A six-wheeled rover's suspension leg swings on a shaft at the side of its body. This part holds the shaft's bearings and ends the swing. The datum is the body plate's outer face, on the pivot axis, measured outward.

- Body plate: 42 mm hole on the axis; four M6 threads at 45° and two 6 mm dowels, front and rear, all on an 82 mm circle.
- Two 25 × 47 × 12 mm bearings, outer faces at 0 and 56 mm.
- Shaft: 30 mm neck beyond the bearings, then a 50 mm flange from 61 to 69 mm.
- Swinging lever: 69 to 74 mm, with slots front and rear, radius 25.5 to 34.5 mm, each spanning 90°. Solid metal follows at 74 mm.
- Swing: ±20°, ended in the slots; up to 245 N·m on the stops.
- Body skin: 70 mm round window at 56 mm.
- Blow: 850 N fore and aft, 272 mm out.
- Dusty ground; two a year.

The blow loads the outer bearing with 850 × 266/44 = 5.1 kN, so the barrel must be stiff and its seat true. I turn it from 6061-T6 with one straight 47 mm bore. Both bearings enter from the plate end. A 3 mm lip stops the outer one, and the plate's smaller hole traps the other.

The 96 × 8 mm flange takes the screws and dowels. The barrel is 68 mm across, which leaves 1 mm all round in the skin's window. From 13 to 49 mm out I relieve it to 57 mm: 5.1 kN × 37 mm over 9,780 mm³ is only 19 MPa.

The end of the barrel is milled away to leave two dogs, each 50° wide. In 90° slots that gives ±20°. They end at 73.5 mm, short of the metal behind the lever. At 245 N·m each dog presses with 4.1 kN on 8 × 4.5 mm, 113 MPa, well under the alloy's yield.

CAD program (build123d, mm):

```python
"""Rocker housing."""

import math
from build123d import *

PIVOT_FLANGE_T = 8
LIP = 3
ROCKER_SPAN = 56  # over the two 6005
ROCKER_DOG = (26, 34, 25)  # two dogs end the swing: inner and outer radius, half angle
LEVER_T = 5
CLEAR = {2.5: 2.9, 3: 3.4, 4: 4.5, 5: 5.5, 6: 6.6, 8: 9}
TIGHT = 0.02
HERE = Location()


def sin(a):
    return math.sin(math.radians(a))


def cos(a):
    return math.cos(math.radians(a))


def circle(d, count, z=0, start=0, turn=HERE):
    return [Pos(d / 2 * cos(a), d / 2 * sin(a), z) * turn for a in (start + 360 * k / count for k in range(count))]


def lifted(spots, by, turn=HERE):
    return [spot * Pos(0, 0, by) * turn for spot in spots]


ROCKER_BOLTS, ROCKER_DOWELS = circle(82, 4, 0, 45), circle(82, 2)
ROCKER_FLANGE = ROCKER_SPAN + LIP + 2 + PIVOT_FLANGE_T


def rod(d, z0, z1, spots=(HERE,), mode=Mode.ADD):
    with Locations(*lifted(spots, (z0 + z1) / 2)):
        Cylinder(d / 2, abs(z1 - z0), mode=mode)


def turned(*section):
    """Revolves a closed section of (diameter, z) corners about z; a third figure is the corner's chamfer."""
    points = []
    for before, here, after in zip(section[-1:] + section[:-1], section, section[1:] + section[:1]):
        a, b, c = (Vector(p[0] / 2, p[1]) for p in (before, here, after))
        points += [b + (p - b).normalized() * here[2] for p in (a, c)] if len(here) > 2 else [b]
    with BuildSketch(Plane.XZ) as sketch:
        with BuildLine():
            Polyline(*points, close=True)
        make_face()
    revolve(sketch.sketch, axis=Axis.Z)


def waist(outside, d, z0, z1):
    """The corners of a relief in a turned barrel."""
    return (outside, z0), (d, z0), (d, z1), (outside, z1)


def holes(spots, d, depth):
    rod(d, 0, -depth, spots, Mode.SUBTRACT)


def sector(inner, outer, half, z0, z1, at=0, mode=Mode.ADD, plane=Plane.XY):
    """A part of a ring, from half to half degrees on either side of that angle."""
    with BuildSketch(plane.offset(min(z0, z1))) as sketch:
        with BuildLine():
            near, far = (CenterArc((0, 0), r, at - half, 2 * half) for r in (inner, outer))
            Line(near @ 0, far @ 0)
            Line(near @ 1, far @ 1)
        make_face()
    extrude(sketch.sketch, amount=abs(z1 - z0), dir=plane.z_dir, mode=mode)


ROCKER_TOP, DOG_END = ROCKER_SPAN + LIP, ROCKER_FLANGE + LEVER_T - 0.5

inner, outer, half = ROCKER_DOG
with BuildPart() as housing:  # z = 0 lies on the pivot plate; the dogs stand in the lever's slots
    turned((47 - TIGHT, 0, 0.5), (96, 0, 0.5), (96, 8, 0.5), (2 * outer, 8), *waist(2 * outer, 57, 13, 49), (2 * outer, DOG_END), (2 * inner, DOG_END), (2 * inner, ROCKER_TOP),
           (41, ROCKER_TOP), (41, ROCKER_SPAN), (47 - TIGHT, ROCKER_SPAN))
    for at in (90, 270):
        sector(inner - 1, outer + 1, 90 - half, ROCKER_TOP, DOG_END, at, Mode.SUBTRACT)
    holes(lifted(ROCKER_BOLTS, 8), CLEAR[6], 8)
    holes(lifted(ROCKER_DOWELS, 8), 6, 8)

result = housing.part
```
